- Two of these centre the upper eye of a damper between two aluminium beams, whose inner faces are 42 mm apart.
- Between them sits a hardened sleeve, 10 outside, 6.1 inside and 8.4 long. The damper's eye, 8 wide and 15 across, turns on the sleeve and must neither bind nor wander sideways.
- An M6 screw passes through everything and clamps it with up to 7 kN.
- The damper's body, 19 mm in diameter, begins 10 mm below the screw's axis. Its shoulder tapers up to the eye, to 7 mm below the axis.
- Outdoors, in dust and damp.
- Eight a year, for four dampers.

The length follows from the gap: (42 - 8.4)/2 = 16.8 mm. The outside diameter is the choice to make.

At 10 mm, like the sleeve, nothing would hold the eye sideways. At 12 mm the spacer overlaps the eye's flank by 1 mm all round. The sleeve is 0.4 longer than the eye, so the eye still turns freely with 0.2 mm on each side. The damper's shoulder stays 1 mm clear.

The clamping force is hardest on the sleeve's end, where the contact is about 45 mm²: 7,000/45 = 155 MPa, which 6061-T6 bears without yielding. On the beam it is under 100 MPa.

The end edges are only broken by 0.15 mm, because a usual chamfer would cost bearing area there. It is turned from bar with a 6.2 mm bore, and faced in a second chucking.

The part in CadQuery (millimetres):

```python
"""Damper spacer."""

import cadquery as cq

EDGE = 0.15
DAMPER_EYE_W = 8
SLEEVE_L = DAMPER_EYE_W + 0.4
BEAM_Y = 21

result = (
    cq.Workplane("XY")
    .workplane(offset=SLEEVE_L / 2)
    .circle(12 / 2)
    .circle(6.2 / 2)
    .extrude(BEAM_Y - SLEEVE_L / 2)
    .faces("|Z")
    .edges()
    .chamfer(EDGE)
)
```
